Our mower parks on a two-piece plate laid on the lawn. The rear piece exists; please design the front one, over which the mower drives in.

The datum is the seam between them, on the ground at the centre line; distances run toward the lawn. At the seam the rear piece is 608 mm wide. Its floor is 16 mm high, with kerbs at both sides that rise to 28 mm. Behind the seam, at -16 mm, it has four bosses for 2.9 mm screws from below: 100 and 178 mm to each side, with faces 6.5 mm up.

The castors arrive first: 90 mm wheels, 34 mm wide, 105 mm to each side. The drive wheels follow, 244 mm in diameter, 209 to 267 mm to each side, with 62 N on each. Their treads have cross lugs 9 mm high. They must not slip on wet plastic. When the mower is parked, they stand about 270 mm from the seam.

The owner fixes the plate with 10 mm pegs. People will step on it. Rain has to run off. The piece may reach 500 mm onto the lawn.

Small castors and large drive wheels want different ways in, so the front is forked. Two arms start 462 mm from the seam and carry the drive wheels. Between them the castors stay on the grass until 242 mm, where a slope with a 5 mm lip takes them up.

A drive wheel climbs the arms' 16 mm edge with about 62 N × 60 mm = 3.7 N m. That also takes a grip of 60 / 106 = 0.57 at the bare edge, more than wet plastic surely gives, so there the climb rests on the treads' lugs, which hook over the edge. Eight cross bars on each side, 1.6 mm high, and curved ridges ahead of them give grip on wet plastic. The kerbs carry on those of the rear piece and run out level with the floor 252 mm from the seam.

The part is moulded in PP, in a copolymer grade that stays tough in frost and damp. The skin is 3 mm, open below, with ribs along and across that rest on the ground under a foot. Four wells take the pegs below the surface, and six slots let water out.

Four hollow ears reach under the rear piece to its bosses. All of it opens straight up and down.

The model, in CadQuery:

```python
"""Station ramp. The front half of the ground plate, with grip ridges where the wheels climb it.
The seam lies at x = 732 and the lawn toward smaller x, so a distance from the seam is 732 - x; y = 0 is the centre line, z = 0 the ground."""

import math
import cadquery as cq

WALL, DRAFT = 3.0, 1.5
SMALL_CLEAR = 3.3
PLATE_Z = 16
PLATE_SEAM = 732
PLATFORM_Z = 42
PLATE = [(490, -145, 40), (270, -158, 30), (270, -306, 90), (800, -304, 420), (1024, -208, 40), (1062, -152, 15), (1185, -138, 30)]  # the castors run in between the two ramps
CASTOR_SLOPE = (490, 545, 128, 5)                     # from, to, half width, height of its lip
BASIN = [(400, -266, 5), (790, -264, 330), (990, -172, 45)]
PLATE_HOLES = [(423, 272), (669, 231)]
PLATE_SLOTS, SLOT_L = [(663, 158), (650, 194)], 70
PLATE_EARS, EAR_Z = [(748, 100), (748, 178)], 6.5


def tan(degrees):
    return math.tan(math.radians(degrees))


def both(sites):
    """Each site on the left, and its mirror on the right."""
    return [(x, side * y) for x, y in sites for side in (1, -1)]


def mirrored(half):
    return list(half) + [(x, -y, r) for x, y, r in reversed(half)]


def rect(x0, x1, y0, y1, r=0):
    return [(x0, y0, r), (x1, y0, r), (x1, y1, r), (x0, y1, r)]


def centred(x, y, length, width, r=0):
    return rect(x - length / 2, x + length / 2, y - width / 2, y + width / 2, r)


def outline(corners, z=0, inset=0):
    """A closed wire through corners (x, y, radius), its sides moved inward by inset."""
    if sum(a[0] * b[1] - b[0] * a[1] for a, b in zip(corners, corners[1:] + corners[:1])) < 0:
        corners = corners[::-1]
    points, bends = [cq.Vector(c[0], c[1], z) for c in corners], []
    for k, p in enumerate(points):
        u, v = (p - points[k - 1]).normalized(), (points[(k + 1) % len(points)] - p).normalized()
        turn = math.atan2(u.cross(v).z, u.dot(v))
        inward = cq.Vector(-u.y - v.y, u.x + v.x, 0).normalized()
        p, r = p + inward * (inset / math.cos(turn / 2)), corners[k][2]
        r = r and max(r - inset * math.copysign(1, turn), 0.3)
        lead = r * math.tan(abs(turn) / 2)
        bends.append((p - u * lead, p + inward * math.copysign(r / math.cos(turn / 2) - r, turn), p + v * lead, r))
    edges = []
    for k, (a, mid, b, r) in enumerate(bends):
        if r:
            edges.append(cq.Edge.makeThreePointArc(a, mid, b))
        edges.append(cq.Edge.makeLine(b, bends[(k + 1) % len(bends)][0]))
    return cq.Wire.assembleEdges(edges)


def taper(corners, z0, z1, inset=0, draft=DRAFT):
    """The outline raised from z0 to z1, narrowing by the draft."""
    wires = [outline(corners, z0, inset), outline(corners, z1, inset + (z1 - z0) * tan(draft))]
    return cq.Workplane(obj=cq.Solid.makeLoft(wires, True))


def pin(x, y, z0, z1, d, draft):
    """A round of diameter d at z0 that narrows toward z1; a negative draft widens it."""
    return cq.Solid.makeCone(d / 2, d / 2 - (z1 - z0) * tan(draft), z1 - z0, cq.Vector(x, y, z0), cq.Vector(0, 0, 1))


def plate_body(inset):
    x0, x1, half, lip = CASTOR_SLOPE
    rise = lambda x: PLATE_Z + (PLATFORM_Z - PLATE_Z) * (x - 480) / 540
    side = [(200, -10), (1300, -10), (1300, PLATFORM_Z - inset), (1020, PLATFORM_Z - inset), (480, rise(480) - inset), (200, PLATE_Z - inset)]
    slope = [(380, lip - inset), (x0, lip - inset), (x1, PLATE_Z + 1 - inset), (380, PLATE_Z + 1 - inset)]
    castor_way = (
        cq.Workplane("XZ").polyline(slope).close().extrude(200, both=True)
        .intersect(taper(rect(390, 600, -half, half), lip - 1 - inset, PLATE_Z + 2, -inset * 0.7, -20))
    )
    return (
        taper(mirrored(PLATE), -inset, PLATFORM_Z + 1, inset * 0.7, 20)
        .intersect(cq.Workplane("XZ").polyline(side).close().extrude(400, both=True))
        .cut(taper(mirrored(BASIN), PLATE_Z - inset, PLATFORM_Z + 5, -inset * 0.5, -25))
        .cut(castor_way)
    )


def ground_plate():
    room = plate_body(WALL)
    ribs = [rect(x - 0.8, x + 0.8, -310, 310) for x in (350, 500, 580)]
    ribs.append(rect(PLATE_SEAM - 2.8, PLATE_SEAM + 0.1, -310, 310))
    ribs += [rect(280, PLATE_SEAM - 1, y - 0.8, y + 0.8) for y in (215, -215, 60, -60)]
    for rib in ribs:
        room = room.cut(taper(rib, 0, PLATFORM_Z, draft=-0.6))
    # Wells for the ground pegs: their walls, their room, and the holes.
    for x, y in both(PLATE_HOLES):
        room = room.cut(pin(x, y, 0, PLATE_Z - 1, 21, -8))
    plate = plate_body(0).cut(room)
    for x, y in both(PLATE_HOLES):
        plate = plate.cut(pin(x, y, WALL, PLATE_Z + 3, 16, -8))
    holes = cq.Workplane("XY", origin=(0, 0, -1)).pushPoints(both(PLATE_HOLES)).circle(11 / 2).extrude(WALL + 2)
    slots = (
        cq.Workplane("XY", origin=(0, 0, PLATE_Z - 4))
        .pushPoints(both(PLATE_SLOTS)).rect(SLOT_L, 6).extrude(5)
        .edges("|Z").fillet(2.5)
    )
    return plate.cut(holes).cut(slots)


part = ground_plate().intersect(taper(rect(200, PLATE_SEAM - 0.1, -400, 400), -1, 60, draft=1))

for s in (1, -1):
    for x in range(400, 541, 20):
        part = part.union(taper(centred(x, s * 208, 4, 92, 1.8), PLATE_Z - 1, PLATE_Z + 1.6, draft=15))
    for r in (16, 32, 48):
        loop = centred(384, s * 226, 2 * r + 70, 2 * r, r - 0.1)
        part = part.union(
            taper(loop, PLATE_Z - 1, PLATE_Z + 1.6, 0, 15)
            .cut(taper(loop, PLATE_Z - 1, PLATE_Z + 2, 4, -15))
            .intersect(taper(rect(200, 384, -300, 300), 0, 20, draft=15))
        )
    # a slanting slot from (594, 166) to (626, 78)
    slot = (
        cq.Workplane(cq.Plane((610, s * 122, PLATE_Z - 4), (32, -s * 88, 0), (0, 0, 1)))
        .rect(math.hypot(32, 88) + 2 * 3, 8).extrude(5)
        .edges("|Z").fillet(3)
    )
    part = part.cut(slot)

for x, y in both(PLATE_EARS):
    part = (
        part.union(taper(rect(PLATE_SEAM - 1.5, x + 8, y - 8, y + 8), 0, EAR_Z))
        .cut(taper(rect(PLATE_SEAM + 1, x + 5.5, y - 5.5, y + 5.5), 0, EAR_Z - WALL))
        .cut(cq.Workplane("XY").center(x, y).circle(SMALL_CLEAR / 2).extrude(EAR_Z))
    )

result = part
```
